This is the main member of the guard over a standing truck driver. Axes: x forward, y left, z up from the floor.

Two posts of 80 x 40 mm, centred at x = -645 and y = ±640, end at z = 2,115 and are welded beneath it. Behind each post a 12 mm gusset, also centred at y = ±640, runs 190 mm down the post and is welded under the part back to x = -855; the part bends behind it. A 50 mm square cross bar, centred on x = -630, closes the front between its two sides. Seven slats, 10 wide and 50 high, are welded inside it at y = 0, ±155, ±310 and ±465; no gap may exceed 150 mm.

Cover the driver back to x = -1,390 at least. Stay inside the body's outline: |y| up to 690, x back to -1,440, with the rear corners cut off at 45° from (-1,160, ±690) to (-1,440, ±410). Keep the underside at 2,103 or higher.

ISO 6055's drop test puts 5.4 kJ into the guard behind the posts. Yearly need: 300.

The part has to reach back about 745 mm from its posts and absorb a blow by bending, so I want a ductile section without joints along its length. One S355 square tube, 50 x 50 x 5, bent at four corners, does that.

Its centreline runs along y = ±640, directly over the posts, turns 45° at x = -1,150 and crosses the back at x = -1,390. The outer face stays about 17 mm inside the body's cut-off corners. The gap from the last slat to the tube is 640 - 25 - 465 - 5 = 145, within the limit.

All four bends share a 150 mm centreline radius, three times the tube's width, so one tool setting serves. The 50 mm height matches the slats and the bar, which meet it flush, and puts the underside at 2,115.

I estimate that the guard yields at 34 kN. Absorbing 5.4 kJ would then take roughly 180 mm of sag; the drop test must confirm it.

The part in FreeCAD (millimetres):

```python
"""Roof hoop. Here z = 0 is the middle of the tube's height, 2,140 above the floor; x and y are the truck's."""

import math

import FreeCAD as App
import Part
from FreeCAD import Vector

POST_Y = 640
ROOF_TUBE = (50, 50, 5)
ROOF_FRONT = -605
ROOF_CORNER = -1150
ROOF_REAR = -1390
ROOF_R = 150


def rounded_rectangle(w, h, r):
    """Wire in the plane across the front end of the path, w along y and h along z."""
    def point(y, z):
        return Vector(ROOF_FRONT, POST_Y + y, z)

    y, z = w / 2, h / 2
    m = r * (1 - math.sqrt(0.5))
    edges = [
        Part.LineSegment(point(-y + r, -z), point(y - r, -z)),
        Part.Arc(point(y - r, -z), point(y - m, -z + m), point(y, -z + r)),
        Part.LineSegment(point(y, -z + r), point(y, z - r)),
        Part.Arc(point(y, z - r), point(y - m, z - m), point(y - r, z)),
        Part.LineSegment(point(y - r, z), point(-y + r, z)),
        Part.Arc(point(-y + r, z), point(-y + m, z - m), point(-y, z - r)),
        Part.LineSegment(point(-y, z - r), point(-y, -z + r)),
        Part.Arc(point(-y, -z + r), point(-y + m, -z + m), point(-y + r, -z)),
    ]
    return Part.Wire([e.toShape() for e in edges])


def box_section(w, h, wall):
    outer = rounded_rectangle(w, h, 2 * wall)
    inner = rounded_rectangle(w - 2 * wall, h - 2 * wall, wall)
    return outer, inner


def fillet_polyline(points, radius):
    points = [Vector(x, y, 0) for x, y in points]
    edges = []
    start = points[0]
    for before, corner, after in zip(points, points[1:], points[2:]):
        u = (before - corner).normalize()
        v = (after - corner).normalize()
        half = u.getAngle(v) / 2
        arc_start = corner + u * (radius / math.tan(half))
        arc_end = corner + v * (radius / math.tan(half))
        arc_middle = corner + (u + v).normalize() * (radius / math.sin(half) - radius)
        edges.append(Part.LineSegment(start, arc_start).toShape())
        edges.append(Part.Arc(arc_start, arc_middle, arc_end).toShape())
        start = arc_end
    edges.append(Part.LineSegment(start, points[-1]).toShape())
    return Part.Wire(edges)


ROOF_PATH = [(ROOF_FRONT, POST_Y), (ROOF_CORNER, POST_Y), (ROOF_REAR, POST_Y + ROOF_REAR - ROOF_CORNER)]
ROOF_PATH += [(x, -y) for x, y in ROOF_PATH[::-1]]

path = fillet_polyline(ROOF_PATH, ROOF_R)
outer, inner = box_section(*ROOF_TUBE)
hoop = path.makePipeShell([outer], True, False).cut(path.makePipeShell([inner], True, False))

result = hoop.removeSplitter()
Part.show(result)
```
